- Gives the bare steel rack ears of a server a clean black front. Each machine has two left and two right ears, mirror images: 6,000 pieces a year.
- Datum: the ear's outer lower corner, seen from the front. The ear is 166 mm high with 3 mm outer corners. Its face is flat for 18.5 mm inward, then bends back at a 5.3 mm outer radius.
- A handle of 7.94 mm round bar, before paint, leaves the face 12.3 mm in, at heights 71 and 135 mm.
- A screw collar, 10 mm across, sits 8.75 mm in, at height 20.8 mm.
- A scratched piece must be replaceable with handle and collar in place.
- Indoor air to 35 °C; flame-retardant material is required.

This part carries no load, so it is a 0.5 mm film of V0 polycarbonate, cut on a steel-rule die and glued on.

It is 20.8 mm wide and 166 mm high. That covers the flat face and runs 2.3 mm over the start of the bend, where it isn't glued. The last 3 mm of the bend, which curve away to the rear, stay bare.

The openings are notches, not holes. All three run out through the inner edge, so a new film slides in from the outer side, behind the handle. They are 9 mm wide at the handle and 11 mm at the collar, which leaves about 0.5 mm a side for paint and placing. Beyond the collar 3.25 mm of film remains, the narrowest place.

Nothing on the film tells front from back. Turned over, it fits the opposite ear, so one die serves both hands and the glue goes on whichever face is needed.

The part in CadQuery (millimetres):

```python
"""Ear overlay, drawn on the right ear.

x runs outward from the middle of the rack, z up from the ear's lower edge;
the ear's outer lower corner is at x = 241.3, z = 0.
"""

import cadquery as cq

FILM = 0.5
WALL = 217.5
EAR_X = 241.3
EAR_H = 166
RACK_SCREW = (232.55, 20.8)
HANDLE_X = 229
HANDLE_Z = (71, 135)

result = (
    cq.Workplane("XZ")
    .center((WALL + 3 + EAR_X) / 2, EAR_H / 2)
    .rect(EAR_X - WALL - 3, EAR_H)
    .extrude(FILM / 2, both=True)
    .edges("|Y")
    .fillet(3)
)

for x, z, d in [(HANDLE_X, z, 9) for z in HANDLE_Z] + [(*RACK_SCREW, 11)]:
    slot = cq.Workplane("XZ").center(x - 10, z).slot2D(20 + d, d).extrude(FILM, both=True)
    result = result.cut(slot)
```
